Folding scissors in a pocket tool need their fixed half, which swings 180 degrees on a 4.97 mm barrel and may be 1.8 mm thick with its moving lever included. With it open, x from the barrel's axis to the tip and y to its back, a 2.5 mm stop pin stands at (-6.45, 4) and a lock leaf springs in sideways, from the face on which the lever lies, its end at x = -3.8 from y = -7.3 to -3.3; shut, the pin is at (6.45, -4) and a 0.95 mm wide, 45 degree bump sinks 0.35 mm in at (5.6, 4.95). The lever, 0.91 mm thick, turns on a rivet with a 2.46 mm tail at (53, 1.5), lies below y = 0.5 behind its hub when shut, and must stop 15 degrees open, when a square heel stands 4.6 mm behind the rivet; a 1.1 x 1.7 mm spring wire rooted at (13, 1.8), sloping down 7.2 degrees, lifts it with up to 60 N mm, the bay is free to x = 81, and 50,000 a year are used outdoors.

Both halves must share 1.8 mm, so from 4.6 mm behind the rivet to the tip this one is cut down to 0.89 mm, and the lever lies on that lap. The step where the lap begins stops the lever's heel at 15 degrees.

The spring wire sits in a slot 1.15 mm wide, narrower than the blade is thick, which a punch wouldn't survive. With the lap as well, that decides for metal injection moulding in 420, hardened to 54 HRC. Lap, edge and lock ramp are ground afterwards, the edge at 35 degrees. The bore is honed to 5 mm, as sintering holds it only to about 0.025 mm either way and its play on the barrel is 0.03 mm.

The blade ends at x = 76, inside the bay. Between tang and hub it is a bar above y = 3.2, which leaves room below for lever and wire. The rivet's tail spreads into a 3.4 mm countersink underneath. A tab on the back, 1.4 mm high, takes the nail. On the tang, a horn and a flat meet the pin, a 7.5 degree ramp takes the lock leaf, and a 1.85 mm hole the bump.

The part in OpenSCAD (millimetres):

```openscad
// Scissor blade.

$fn = 96;
EPS = 0.01;
ARC_STEPS = 16;  // facets in each rounded corner of an outline

function polar(r, angle, about = [0, 0]) = about + r * [cos(angle), sin(angle)];

TOOL_T = 1.8;
SPAN = 86;
LOCK_BORE = 5;
SNIP_FAST = [2.5, 3.4];
LOCK_X = SPAN - 3.8;
LOCK_Y = -3.3;
LOCK_PLAY = 0.05;
LOCK_RAMP = 7.5;  // the leaf wedges 0.5 into the tang, 1.1 with the pivot's play taken up, and would be slack at 2.1
BUMP_AT = [LOCK_X - 1.8, LOCK_Y - 1.65];
BUMP_D = 0.95;
BUMP_SUNK = 0.35;
DETENT_D = 1.85;
PIN_D = 2.5;
PIN = [6.45, 4];
SPINE = 7.2;
TANG_R = 4.9;
LOBE_R = 6.2;
KICK_Y = PIN_D / 2 - PIN[1];
LAND = 0.03;
LOCK_FACE = LOCK_X - SPAN + LOCK_PLAY - TOOL_T * tan(LOCK_RAMP);
KICK = [5.4, KICK_Y, 0.5];  // lies on the stop pin when closed
NAIL_TAB = [[54.8, 8.6, 0.5], [43.8, 8.6, 1], [42.5, SPINE, 1]];
SX = 53;  // the scissors' rivet
SY = 1.5;
SCISSOR_HUB = 4.2;
SCISSOR_L = 76;
EDGE_LAP = 0.3;
SCISSOR_ANGLE = 35;
SCISSOR_STEP = 4.6;
LEVER_T = 0.91;
LAP_Z = TOOL_T - LEVER_T;
LIP_X = 19.5;
LIP_Y = -2;
WIRE_SEAT = [13, 1.8];
WIRE_TILT = -7.2;
WIRE_DEPTH = 4.5;
WIRE_SLOT = 1.15;

// The arc of radius r that rounds corner p between its neighbours a and b.
function rounded(a, p, b, r) =
    let (
        u = (a - p) / norm(a - p),
        v = (b - p) / norm(b - p),
        half = acos(u * v) / 2,
        centre = p + (u + v) / norm(u + v) * r / sin(half),
        start = p + u * r / tan(half) - centre,
        turn = sign(cross(v, u)) * (180 - 2 * half)
    )
    [for (i = [0 : ARC_STEPS]) polar(r, atan2(start[1], start[0]) + turn * i / ARC_STEPS, centre)];

// An outline ready to extrude: its corners are [x, y] or [x, y, radius].
module profile(corners) {
    n = len(corners);
    points = [for (c = corners) [c[0], c[1]]];
    polygon([
        for (i = [0 : n - 1])
            each len(corners[i]) == 3
                ? rounded(points[(i + n - 1) % n], points[i], points[(i + 1) % n], corners[i][2])
                : [points[i]]
    ]);
}

// The metal ground off along a straight edge: the face rises to the left of it from z.
module bevel(edge, z, angle, reach = 9) {
    a = edge[0];
    along = edge[1] - a;
    rise = tan(angle);
    translate([a[0], a[1], z])
        rotate([90, 0, 90 + atan2(along[1], along[0])])
            linear_extrude(norm(along))
                polygon([[-1, -rise], [reach, reach * rise], [-1, reach * rise]]);
}

BUMP_ON_TANG = [SPAN - BUMP_AT[0], -BUMP_AT[1]];
DETENT_AT = polar((DETENT_D - BUMP_D) / 2 - BUMP_SUNK, 90 + atan2(BUMP_ON_TANG[1], BUMP_ON_TANG[0]), BUMP_ON_TANG);  // off the bump, so that one flank pulls

function at_seat(along, up) = polar(up, 90 + WIRE_TILT, polar(along, WIRE_TILT, WIRE_SEAT));

// A blade on a tang with a horn for the stop pin, and a lobe and a detent hole for the lock leaf.
touch = polar(PIN_D / 2, 15, [-PIN[0], PIN[1]]);
face = LOCK_FACE - 0.05;
slot = [
    [each at_seat(0.5, -WIRE_SLOT / 2), 1],
    [each at_seat(-WIRE_DEPTH - 0.3, -WIRE_SLOT / 2), 0.3],
    [each at_seat(-WIRE_DEPTH - 0.3, WIRE_SLOT / 2), 0.3],
    [each at_seat(0.5, WIRE_SLOT / 2), 3],
];
outline = [
    [4.7, -4], KICK,
    [LIP_X - 3, KICK_Y, 3], [LIP_X, LIP_Y, 0.5], [LIP_X, -0.6, 0.8],
    each slot,
    [17, 3.2, 3], [SX - 4.3, 3.2, 0.8], [SX - 4, SY],
    [SX, SY - SCISSOR_HUB + 0.1], [64, -2.2, 30], [SCISSOR_L, SY - 0.8, 0.4], [SCISSOR_L, SY + EDGE_LAP],
    [SX + 2.7, SY + EDGE_LAP], each NAIL_TAB, [8, SPINE, 50],
    [-2.8, SPINE - 0.3, 6], [each polar(0.45, 105, touch), 0.3], polar(3, -75, touch), [0, 0],
];

module lobe() {
    intersection() {
        translate([face, -LOBE_R - 1]) square([4.7 - face, LOBE_R + 1]);
        circle(LOBE_R);
    }
}

module holes() {
    circle(d = LOCK_BORE);
    translate(DETENT_AT) circle(d = DETENT_D);
}

// the lap, whose step stops the lever
module lap() {
    translate([SX - SCISSOR_STEP, SY - 10, LAP_Z]) cube([30, 20, TOOL_T]);
}

module rivet_hole() {
    translate([SX, SY, -EPS]) {
        cylinder(h = TOOL_T + 2 * EPS, d = SNIP_FAST[0]);
        cylinder(h = SNIP_FAST[1] / 2 + EPS, r1 = SNIP_FAST[1] / 2 + EPS, r2 = 0);
    }
}

module blade() {
    difference() {
        linear_extrude(TOOL_T)
            difference() {
                union() {
                    lobe();
                    circle(TANG_R);
                    profile(outline);
                    translate([SX, SY]) circle(SCISSOR_HUB);
                }
                holes();
            }
        lap();
        rivet_hole();
    }
}

module cutting_edge() {
    bevel(
        [[SCISSOR_L + 1, SY + EDGE_LAP], [SX + SCISSOR_HUB + 0.5, SY + EDGE_LAP]],
        LAP_Z - LAND, -SCISSOR_ANGLE
    );
}

// The metal ground off the lobe for the lock leaf.
module lock_ramp() {
    bevel([[LOCK_FACE, LOCK_Y + 0.5], [LOCK_FACE, -LOBE_R]], 0, 90 - LOCK_RAMP, 1);
}

difference() {
    blade();
    cutting_edge();
    lock_ramp();
}
```
